The upper arm of a robot swings in a fork, and cables cross the pivot through its middle, so each side has its own short shaft; this is one of them. All sizes run outward from the arm's boss face. Inward, the boss has a 40 mm bore 20 mm deep, then an M36x2 thread, and the cable way starts at 47 mm. Outward, a seal for a 55 mm land sits at 6.5 to 14.5 mm. A 30210 taper bearing (50 mm bore) has its outer ring against the fork's shoulder at 19 mm and ends at 40.75 mm. An 11 mm thick M50x1.5 locknut must push its inner ring inward for preload. A cap closes the fork at 56 mm. The load is up to 22 kN, acting 38 mm out. We build 1,000 a year.

As nothing may cross the cable way, the shaft is a stub held from one end. An M36 thread pulls its 55 mm shoulder onto the boss face, and a 39.96 mm pilot in the 40 mm bore centres it. It ends 1 mm short of the cables.

The load gives 22 × 38 = 836 N m at the boss. Even if the shoulder's grip gave nothing, the 40 mm pilot would see 133 MPa, so I turn it from quenched and tempered 42CrMo4 and grind the fits.

The 55 mm land carries the seal. A 4.5 mm cone leads from it down to the 50 mm bearing seat, so the lip slides up unhurt. The seat has no shoulder, because the locknut must be free to push the inner ring inward.

A 19 mm hexagon socket, 18 mm deep in the outer end, tightens the shaft and holds it while the nut is set. The whole is 98.75 mm long.

CAD program (build123d, mm):

```python
"""Elbow shaft. Z runs outward along the pivot from the arm's middle, so the boss face lies at z = 85."""

from collections import namedtuple
from build123d import *

Taper = namedtuple("Taper", "bore outside width cone cup roller rollers angle shoulder")
Pivot = namedtuple("Pivot", "bearing boss ear face cup land seal seal_w nut pilot thread inner")
LEAD_IN = 0.8
SLIP = 0.04
TAPER_30210 = Taper(50, 90, 21.75, 20, 17, 9.4, 20, 14, 80)
KM10 = (50, 70, 11)
ELBOW_PIVOT = Pivot(TAPER_30210, 85, 89, 146, 104, 55, 72, 8, KM10, (40, 20), 36, 38)
SEAL_LEAD = 4.5  # each lip passes clear over the locknut's thread and rides up a cone of this length, under 30 degrees, onto its ground land


def steps(start, *lands, ends=LEAD_IN):
    """A turned contour (r, z) from lands (diameter, up to z); ends breaks both ends, negative in a bore."""
    points, z = [], start
    for d, to in lands:
        points += [(d / 2, z), (d / 2, to)]
        z = to
    (r0, z0), (r1, z1), cut = points[0], points[-1], abs(ends)
    return [(r0 - ends, z0), (r0, z0 + cut), *points[1:-1], (r1, z1 - cut), (r1 - ends, z1)] if ends else points


def turned(outside, inside=None):
    """A body of revolution between an outer and an inner contour, both rising in z."""
    inside = inside or [(0, outside[0][1]), (0, outside[-1][1])]
    with BuildPart() as body:
        with BuildSketch(Plane.XZ):
            Polygon(*outside, *inside[::-1], align=None)
        revolve(axis=Axis.Z)
    return body.part


def cut(plane, shape, points=((0, 0),)):
    add([plane * Pos(point) * shape for point in points], mode=Mode.SUBTRACT)


def drill(plane, points, d, depth):
    cut(plane.offset(-depth), Solid.make_cylinder(d / 2, depth + 1), points)


RELIEF = 4  # width of a thread's relief groove
SHAFT_SOCKET = (19.2, 18)  # for the 19 mm key by which a stub shaft is tightened, and held against its locknut
SOCKET_HOLE = (19.5, SHAFT_SOCKET[1] + 3)


def nut_end(nut, back):
    """A bearing seat that ends in a relief and the thread of its locknut."""
    d, _, height = nut
    return [(d + 0.01, back - RELIEF + 1), (d - 2.4, back + 1), (d, back + height + 1)]


def stub_contour(pivot, *beyond):
    pilot = pivot.boss - pivot.pilot[1] + 1
    contour = steps(pivot.inner + 1, (pivot.thread, pilot - RELIEF), (pivot.thread - 3, pilot), (pivot.pilot[0] - SLIP, pivot.boss), (pivot.land, pivot.cup),
                    *nut_end(pivot.nut, pivot.cup + pivot.bearing.width), *beyond)
    return [(r, z - SEAL_LEAD * ((2 * r, z) == (pivot.land, pivot.cup))) for r, z in contour], None


ELBOW_SHAFT = stub_contour(ELBOW_PIVOT)


def socketed(contour, key, depth):
    with BuildPart() as screw:
        add(turned(contour))
        with BuildSketch(Plane.XY.offset(contour[-1][1])):
            RegularPolygon(key / 2, 6, major_radius=False)
        extrude(amount=-depth, mode=Mode.SUBTRACT)
    return screw.part


contour = ELBOW_SHAFT

with BuildPart() as shaft:
    add(socketed(contour[0], *SHAFT_SOCKET))
    drill(Plane.XY.offset(contour[0][-1][1]), [(0, 0)], *SOCKET_HOLE)

result = shaft.part
```
